- Holds a fixed stub axle on the side of a robot's box; the wheel turns on the axle.
- Datum: axle centre on the wall's outer face.
- Axle: 20 mm spigot, then a 28 mm collar that stands against the plate.
- Box side: M8 threads 28 and 80 mm forward of the axle, 40 mm above and below it. The box's rear face is 20 mm behind the axle.
- Peak load: 95 N m bending in the axle at the plate, mostly in the horizontal plane.
- Wheel bolts sweep past 14 mm from the wall, between 75 and 91 mm from the axle's centre. Screw heads must clear them.
- Dry indoor use. Two a year.

All four threads lie forward of the axle, so the plate works as a short arm in bending, and the gap to the sweeping bolts limits its thickness. With 8 mm plate and button heads 4.4 mm high the stack is 12.4 mm, which leaves 1.6 mm.

Strength then comes from height. At 110 mm, the section through the two nearer 9 mm holes has 92 × 8²/6 = 981 mm³. If it takes the full 95 N m, that is 97 MPa, well inside S235. The steel also welds readily to the axle.

The plate is 115 mm long and ends flush with the box's rear face, which gives it 20 mm of bearing behind the axle. The axle's hole is 20.2 mm, so the spigot slips in, and the collar's face squares the axle before it is welded round. Outline and holes are laser-cut together, and paint follows welding.

CAD program (CadQuery, mm):

```python
"""Axle plate."""

import cadquery as cq

CLEARANCE = {3: 3.4, 4: 4.5, 5: 5.5, 6: 6.6, 8: 9, 12: 13.5}  # ISO 273, medium


def grid(xs, ys):
    return [(x, y) for x in xs for y in ys]


def both(size):
    return -size / 2, size / 2


BOX = 500
HALF = BOX / 2
WHEEL_D = 250
AXLE = (230, WHEEL_D / 2)  # behind the box's middle, above the ground
WHEEL_BEARING = (20, 47, 14)
AXLE_PLATE_Y, AXLE_PLATE_H, AXLE_PLATE_T = (135, HALF), 110, 8
AXLE_SCREWS = grid((150, 202), [AXLE[1] + z for z in both(80)])

plate = (
    cq.Workplane("XY", origin=(sum(AXLE_PLATE_Y) / 2 - AXLE[0], 0, 0))
    .box(
        AXLE_PLATE_Y[1] - AXLE_PLATE_Y[0],
        AXLE_PLATE_H,
        AXLE_PLATE_T,
        centered=(True, True, False),
    )
    .edges("|Z")
    .fillet(8)
    .faces(">Z")
    .workplane(origin=(0, 0, 0))
    .hole(WHEEL_BEARING[0] + 0.2)
    .pushPoints([(y - AXLE[0], z - AXLE[1]) for y, z in AXLE_SCREWS])
    .hole(CLEARANCE[8])
)

result = plate
```
